Two vertical shafts in a machine's V-belt drive each carry a keyed pulley, which an M10 bolt in the shaft's end must hold against its shoulder; we need the piece under the bolt's head, 300 a year. The pulley's 24 mm bore ends at the floor of a recess 50 mm wide and 12 mm deep, the shaft stops 1 mm inside that floor, and the keyway reaches 15.3 mm from the axis. The bolt's head is 16 mm across flats and 6.4 mm high and mustn't stand out of the recess, and it is tightened to about 10 kN.

A standard M10 washer would drop into the 24 mm bore, so this is a thick ring of its own. It is turned and parted off C45 bar, then blackened.

The outside is 38 mm. That bears on the pulley all round, even past the keyway by 3.7 mm, and leaves 6 mm of play in the recess for fingers and dirt. The 10.5 mm hole clears the bolt.

Thickness has a limit on each side. The recess leaves 12 - 6.4 = 5.6 mm, and I use 5, so the head stays 0.6 mm below the edge. The ring bends between the head, at a radius of about 8 mm, and the pulley, at about 15.75. With 10 kN that is 10,000 x 7.75 / π over a section of 27.5 x 5 mm, or about 215 N/mm². C45 takes this without staying bent.

CAD program (OpenSCAD, mm):

```openscad
// Shaft cap.

$fn = 96;

eps = 0.01;

bore = 10.5;
outside = 38;
length = 5;

difference() {
    cylinder(d = outside, h = length);
    translate([0, 0, -eps])
        cylinder(d = bore, h = length + 2 * eps);
}
```
